We need the horizontal member that carries an axle plate in the side frame of a vertical carousel. It spans two steel posts of 2.5 mm wall, whose facing sides are 790 mm apart, and becomes part of that welded frame.

Datum is mid-span at half height. The axle plate lies flat on the member's inward face. Two M12 bolts hold it, 78 mm either side of the datum, and pass right through to nuts on the outward face. Each bolt comes with a steel sleeve of 20 mm outside diameter. The posts are 110 mm deep in the bolts' direction, and the member stays within that.

At worst a jack screw presses down on mid-span with 15 kN, on a welded steel pad 60 mm long, 10 mm thick and as wide as the member, while the overhung axle pulls or pushes each bolt level with 3 kN. Dry indoor use. 480 a year.

The downward load governs, so the section stands on edge: 40 x 80 x 3 box tube in S355, sawn square to 790 mm and welded at both ends.

- Down: 15 kN x 790 / 8 = 1.48 kN m, on 13 cm³: 114 MPa.
- Level: 3 kN at 317 mm from each end gives 0.57 kN m at the weld, on 8.8 cm³: 65 MPa.

Together that is 179 MPa at a corner, below the 235 MPa yield of S235, but only if the welded ends are held rigidly. The posts' 2.5 mm walls give under the welds, so that can't be counted on. With free ends the moments near mid-span are 2.96 kN m down and 0.95 kN m level: 228 + 108 = 336 MPa, which is 101 MPa over that yield. So the tube is S355: its 355 MPa yield covers even free ends, with 19 MPa to spare.

The two 20 mm holes go through both side walls, 156 mm apart. They lie at half height, where the downward load causes no bending stress. The sleeves fill them and carry the bolts' clamping force, so the 3 mm walls aren't crushed. Drilling in a jig keeps the pairs in line with the axle plate. Tube needs no tooling and leaves flat faces for the plate and the posts.

The model, in FreeCAD:

```python
"""Frame rung. Its length runs along Z from one end, and Y is up; the brief's datum lies at (0, 0, BAY / 2)."""

import FreeCAD as App
import Part
from FreeCAD import Vector

POST_D = 80
FRAME_Y = 475
BAY = 2 * (FRAME_Y - POST_D)
RUNG_W, RUNG_H, RUNG_WALL, RUNG_DZ = 40, 80, 3, 150  # tube in S355; S235 would yield where the posts' walls give
RUNG_SLEEVE = (20, 3)
AXLE_BOLTS = (156, 2 * RUNG_DZ)


def rounded_bar(w, h, radius, length):
    bar = Part.makeBox(w, h, length, Vector(-w / 2, -h / 2, 0))
    return bar.makeFillet(radius, [e for e in bar.Edges if e.BoundBox.ZLength > length / 2])


def box_tube(w, h, wall, length):
    outer = rounded_bar(w, h, 2 * wall, length)
    inner = rounded_bar(w - 2 * wall, h - 2 * wall, wall, length)
    return outer.cut(inner)


rung = box_tube(RUNG_W, RUNG_H, RUNG_WALL, BAY)
for z in (BAY / 2 - AXLE_BOLTS[0] / 2, BAY / 2 + AXLE_BOLTS[0] / 2):
    rung = rung.cut(Part.makeCylinder(RUNG_SLEEVE[0] / 2, 2 * RUNG_W, Vector(-RUNG_W, 0, z), Vector(1, 0, 0)))

result = rung
Part.show(result)
```
